A trim strip is wanted for the right side of a robot's rounded body.

- It hides the seam between the middle panels (chest and back) and the side shell, from the front hem at 253 high, over the shoulder, to the rear hem at 100 high.
- At the front hem the middle panel ends 114 from the robot's middle plane, and the side shell starts at 124 on its inside. Its edge is cut straight sideways, so on its outside it starts at about 133. Over the shoulder the gap grows wider.
- All panels are 3 mm painted ABS with one smooth outer surface.
- The side shell comes off for service without disturbing the middle panels, and the strip must come with it.
- It carries no load but hands and knocks.
- It should read as a silver line from a distance.
- 200 a year, on cheap tooling.

The seam bends in every direction, so a bought flat or extruded trim won't lie on it. I form the band from ABS, 3 mm thick, to the same body surface, with 0.2 mm under it for adhesive. The material matches the shell, so one adhesive suits both and they grow alike with heat.

At the front hem the band's underside runs from 103 to 146 off the middle, about 43 wide. It laps 11 over the middle panel, bridges the 19 mm between the panels' outer faces, and has 13 on the side shell. Only that last part is bonded, so shell and band lift off together. Over the shoulder the band widens with the gap.

It leaves its tool sideways, turned 14 degrees toward the front. Pulled straight sideways, the router would meet the belly at a flat angle and leave a thin edge there.

The edges are routed after forming, and the band is painted silver before it is bonded, which saves masking.

The model, in FreeCAD:

```python
"""Right band, as it lies on its tool: z is the way it leaves the tool, y is up, and x runs toward the robot's front.

The origin lies on the floor in the robot's middle plane. The body's surface is worked out in the robot's own axes: front toward -y, left toward +x, z up.
"""

import math
import FreeCAD as App
import Part
from FreeCAD import Vector

WALL = 3  # formed covers
BOND = 0.2
BODY_ROWS = [
    (0, -292, 345, -420, 916, 380, 2.15, 2.5, 0),
    (58, -288, 339, -410, 915, 380, 2.15, 2.5, 0),
    (115, -280, 323, -390, 913, 380, 2.2, 2.5, 0),
    (163, -261, 296, -350, 910, 375, 2.2, 2.5, 0),
    (194, -241, 262, -290, 906, 360, 2.2, 2.55, 0),
    (213, -228, 229, -240, 898, 335, 2.2, 2.55, 0),
    (221, -219, 204, -200, 848, 300, 2.1, 2.35, 0.1),
    (228, -210, 189, -170, 710, 255, 2, 2.15, 0.3),
    (244, -199, 182, -125, 535, 215, 1.95, 2.05, 0.6),
    (268, -186, 179, -65, 424, 196, 2, 2, 0.9),
    (283, -177, 176, -15, 373, 188, 2, 2, 1),
    (288, -171, 171, 15, 357, 186, 2, 2, 1),
    (288, -160, 160, 26, 346, 186, 2, 2, 1),
    (288, -148, 148, 38, 334, 186, 2, 2, 1),
    (288, -136, 136, 50, 322, 186, 2, 2, 1),
]
POD_Z = BODY_ROWS[-1][5]
POD_TOE, POD_LEAN = 0.04, 0.05  # the flat face round each wheel runs in toward the front and the top
BACK_LEAN = 70  # the shoulders stand this far behind the belly
HIP_Z, WAIST_Z, WAIST = 360, 590, 28  # the flanks are drawn in between hip and shoulder
BAND_FROM, BAND_STEP = -30, 15
BAND_ROWS = [(3.2, 4.2), (3.2, 4.2), (3.2, 4.2), (3.25, 4.3), (3.4, 4.55), (3.6, 4.9), (3.85, 5.3), (4.15, 5.75), (4.45, 6), (4.6, 6.15), (4.15, 6), (3.05, 5.1), (2.45, 3.95), (2.05, 3.15), (1.8, 2.7), (1.8, 2.65), (1.8, 2.65)]
BAND_PULL = 14  # degrees toward the front at which the bands leave their tools, so that the router leaves a less thin edge on the belly
GAP_TOP, HEM_Z = 253, 100  # height of the front hem, and height of the rear hem


def blend(rows, s):
    """The row at station s of the smooth curve that the given rows guide."""
    k = min(int(s), len(rows) - 2)
    t = s - k
    pick = lambda i: rows[i] if 0 <= i < len(rows) else [2 * a - b for a, b in (zip(rows[0], rows[1]) if i < 0 else zip(rows[-1], rows[-2]))]
    weights = ((1 - t) ** 3, 3 * t**3 - 6 * t * t + 4, -3 * t**3 + 3 * t * t + 3 * t + 1, t**3)
    return [sum(w * v for w, v in zip(weights, column)) / 6 for column in zip(*(pick(k + i) for i in (-1, 0, 1, 2)))]


def body_point(s, angle):
    """A point of the body: s is the station, negative on the right; the angle runs from the back over the top."""
    rows = [(-BODY_ROWS[1][0], *BODY_ROWS[1][1:]), *BODY_ROWS]
    x, front, rear, low, high, mid, n_front, n_rear, slant = blend(rows, abs(s) + 1)
    back, up = math.cos(math.radians(angle)), math.sin(math.radians(angle))
    n = n_front + (n_rear - n_front) * (1 + back) / 2
    r = (abs(back) ** n + abs(up) ** n) ** (-1 / n)
    y, z = (front + rear) / 2 + (rear - front) / 2 * r * back, mid + (high - mid if up > 0 else mid - low) * r * up
    y += BACK_LEAN * (max(z - HIP_Z, 0) / (BODY_ROWS[0][4] - HIP_Z)) ** 3
    x -= WAIST * (x / BODY_ROWS[7][0]) ** 2 * math.sin(math.pi / 2 * min(max((z - HIP_Z) / (WAIST_Z - HIP_Z), 0), 2)) ** 2
    return Vector(math.copysign(1, s) * (x + slant * (POD_TOE * y - POD_LEAN * (z - POD_Z))), y, z)


def normal(s, angle):
    return (body_point(s, angle + 0.5) - body_point(s, angle - 0.5)).cross(body_point(s + 0.02, angle) - body_point(s - 0.02, angle)).normalize()


def skin(s, angle, proud=0):
    return body_point(s, angle) + normal(s, angle) * proud


def flank(proud=0, count=48):
    """The left half of the body."""
    rings = []
    for s in [k / 3 for k in range(37)]:
        ring = [skin(s, 270 + 360 * k / count, proud) for k in range(count)]
        if s == 0:
            level = sum(p.x for p in ring) / count
            ring = [Vector(level, p.y, p.z) for p in ring]
        curve = Part.BSplineCurve()
        curve.interpolate(Points=ring, PeriodicFlag=True, Parameters=[float(k) for k in range(count + 1)])
        rings.append(Part.Wire([curve.toShape()]))
    return Part.makeLoft(rings, True, False, False, 8)


def band_station(angle, across):
    inner, outer = blend(BAND_ROWS, (angle - BAND_FROM) / BAND_STEP)
    return inner + (outer - inner) * across


def spread(first, last, count):
    return [first + (last - first) * k / (count - 1) for k in range(count)]


# from the robot's axes to those of the left band's tool
BAND_VIEW = App.Placement(Vector(0, 0, 0), App.Rotation(Vector(0, 0, 1), 90 - BAND_PULL) * App.Rotation(Vector(1, 0, 0), 90)).inverse()


def side_line(across, proud, z):
    """Points of a line along the band, seen from the left and laid at height z over the tool."""
    seen = [BAND_VIEW.multVec(skin(band_station(a, across), a, proud)) for a in spread(-28, 208, 49)]
    return [Vector(p.x, p.y, z) for p in seen]


def arcs(points):
    return [Part.Arc(*points[k : k + 3]).toShape() for k in range(0, len(points) - 1, 2)]


def make_left_band():
    inner = side_line(0, BOND, 60)
    outer = side_line(1, BOND, 60)[::-1]
    outline = Part.Wire(
        arcs(inner)
        + [Part.LineSegment(inner[-1], outer[0]).toShape()]
        + arcs(outer)
        + [Part.LineSegment(outer[-1], inner[0]).toShape()]
    )
    band = Part.Face(outline).extrude(Vector(0, 0, 300))

    # all below the hems goes
    band = band.cut(Part.makeBox(400, GAP_TOP + 100, 400, Vector(-400, -100, 0)))
    band = band.cut(Part.makeBox(400, HEM_Z + 100, 400, Vector(0, -100, 0)))

    to_tool = BAND_VIEW.toMatrix()
    band = band.common(flank(BOND + WALL).transformed(to_tool))
    return band.cut(flank(BOND).transformed(to_tool))


part = make_left_band()

result = part.mirror(Vector(0, 0, 0), Vector(1, 0, 0))
Part.show(result)
```
